On the back of the wrist, one air hose splits to five digits. This is the upper half of the housing round that splitter.

Datum: the middle of the splitter's rail, at the seam with the lower half. x runs across the hand, y to the fingers, z up.

- Lower half at the seam: 54 × 31 mm, corners 13 mm.
- Rail: 7.6 mm round, 49.6 mm long with its end caps, along x.
- Tubes, 6 mm, silicone: four to the fingers at x = ±6.75 and ±20.25; hose and thumb tube to the wrist at x = ±3.5.
- Two 2.2 × 6.5 mm thread-forming screws come up at (±13.5, -8.5), their heads seated 2.4 mm below the seam. The lower half has 5.2 mm sockets there, 1 mm deep.

A 50 N yank on the hose must not reach the rail's barb alone. The wearer's sleeve slides over the top. 30,000 a year.

The hose has to be held before its barb is. The two wrist notches are 5.5 mm round for 6 mm tube, so closing the housing pinches hose and thumb tube. Alone, this pinch does not hold a 50 N yank. Silicone thins as it is pulled: at 19% of stretch the hose is down to 5.5 mm and loose in its notch, and with its 3.5 mm bore that takes only about 11 N (18.7 mm² × 3 MPa × 0.19). The barb would then hold the yank alone. So the hose's designer is asked for a stiff ring in its bore, 5 mm round, 3 mm long and with a 3 mm hole, between the barb's end at y = -10.3 and the wall's inside at y = -14, and for a 2.5 mm cable tie, pulled to 40 N, that clamps the hose onto the ring and lies against the wall. Its head points away from the thumb tube and up into this half, where 4.4 mm is free between hose and screw boss. The tie presses with some 250 N (2π × 40 N), which at a friction of 0.5 holds about 125 N, and at some 8 mm across it cannot follow the hose through the notch. The hose thins under the tie too, so how much of the 50 N this grip takes is to be tested. The hose as drawn still lacks both ring and tie. Until it has them, a yank reaches the barb alone, so the housing is not to be made before. The finger notches are 6.5 mm and leave those tubes free to flex.

It is a cup of 1.5 mm ABS, 8 mm high, injection moulded with 1° of draft. The top edge is rounded to 2 mm so that a sleeve slides over it.

Two ribs carry 7.8 mm saddles that hold the rail down. They stand at x = ±13.5, midway between the finger tubes.

The screw bosses reach 1 mm past the seam into the lower half's sockets, which line up the halves before the screws go in. With 1.75 mm pilots, each screw has about 5 mm of thread.

The model, in CadQuery:

```python
"""Manifold cover."""

import math
import cadquery as cq

DRAFT = 1
RIB_DRAFT = 0.5
PLAY = 0.2
MANIFOLD_W, MANIFOLD_L, MANIFOLD_R, MANIFOLD_WALL = 54, 31, 13, 1.5
COVER_H = 8
MANIFOLD_EDGE = 2
NOTCH_D = 6.5
GRIP_NOTCH_D = 5.5
PORT_PITCH, WRIST_PORT = 13.5, 3.5
RAIL_D = 7.6
RAIL_L = 47.6
MANIFOLD_SCREWS = [(x, -8.5) for x in (-PORT_PITCH, PORT_PITCH)]
RIB_T = 1.4
SMALL_PILOT = 1.75
SMALL_BOSS = 5.2

FINGER_PORTS = dict(zip(("little", "ring", "middle", "index"), ((k - 1.5) * PORT_PITCH for k in range(4))))


def oval(inset, height, edge):
    """The manifold's body from its seam to height, which may be negative."""
    outline = (
        cq.Sketch()
        .rect(MANIFOLD_W - 2 * inset, MANIFOLD_L - 2 * inset)
        .vertices()
        .fillet(MANIFOLD_R - inset)
        .reset()
    )
    return (
        cq.Workplane("XY")
        .placeSketch(outline)
        .extrude(height, taper=DRAFT)
        .faces(">Z" if height > 0 else "<Z")
        .edges()
        .fillet(edge)
    )


def tube_notches():
    fingers = (
        cq.Workplane("XZ", origin=(0, RAIL_D, 0))
        .pushPoints([(x, 0) for x in FINGER_PORTS.values()])
        .circle(NOTCH_D / 2)
        .extrude(RAIL_D - MANIFOLD_L)
    )
    wrist = (
        cq.Workplane("XZ", origin=(0, -RAIL_D, 0))
        .pushPoints([(-WRIST_PORT, 0), (WRIST_PORT, 0)])
        .circle(GRIP_NOTCH_D / 2)
        .extrude(MANIFOLD_L - RAIL_D)
    )
    return fingers.union(wrist)


def manifold_half(height):
    """A cup with a notch for each tube, and two saddles for the splitter's rail. The wrist side's notches pinch hose and thumb tube, which holds them against a light pull only; in a yank, the cable tie that the hose is still to get must bear on the wall from inside."""
    floor = height - math.copysign(MANIFOLD_WALL, height)
    ribs = (
        cq.Workplane("XY", origin=(0, 0, floor))
        .pushPoints([(x, -0.4) for x, _ in MANIFOLD_SCREWS])
        .rect(RIB_T, RAIL_D + 5.4)
        .extrude(math.copysign(0.5, height) - floor, taper=RIB_DRAFT)
    )
    rail = cq.Workplane("YZ").circle((RAIL_D + PLAY) / 2).extrude(RAIL_L / 2, both=True)
    return (
        oval(0, height, MANIFOLD_EDGE)
        .cut(oval(MANIFOLD_WALL, floor, 0.7))
        .union(ribs)
        .cut(rail)
        .cut(tube_notches())
    )


ceiling = COVER_H - MANIFOLD_WALL
bosses = (
    cq.Workplane("XY", origin=(0, 0, ceiling))
    .pushPoints(MANIFOLD_SCREWS)
    .circle(SMALL_BOSS / 2)
    .extrude(-1 - ceiling, taper=DRAFT)
)
pilots = (
    cq.Workplane("XY", origin=(0, 0, -1))
    .pushPoints(MANIFOLD_SCREWS)
    .circle(SMALL_PILOT / 2)
    .extrude(ceiling - 0.3 + 1)
)
cover = manifold_half(COVER_H).union(bosses).cut(pilots)

result = cover
```
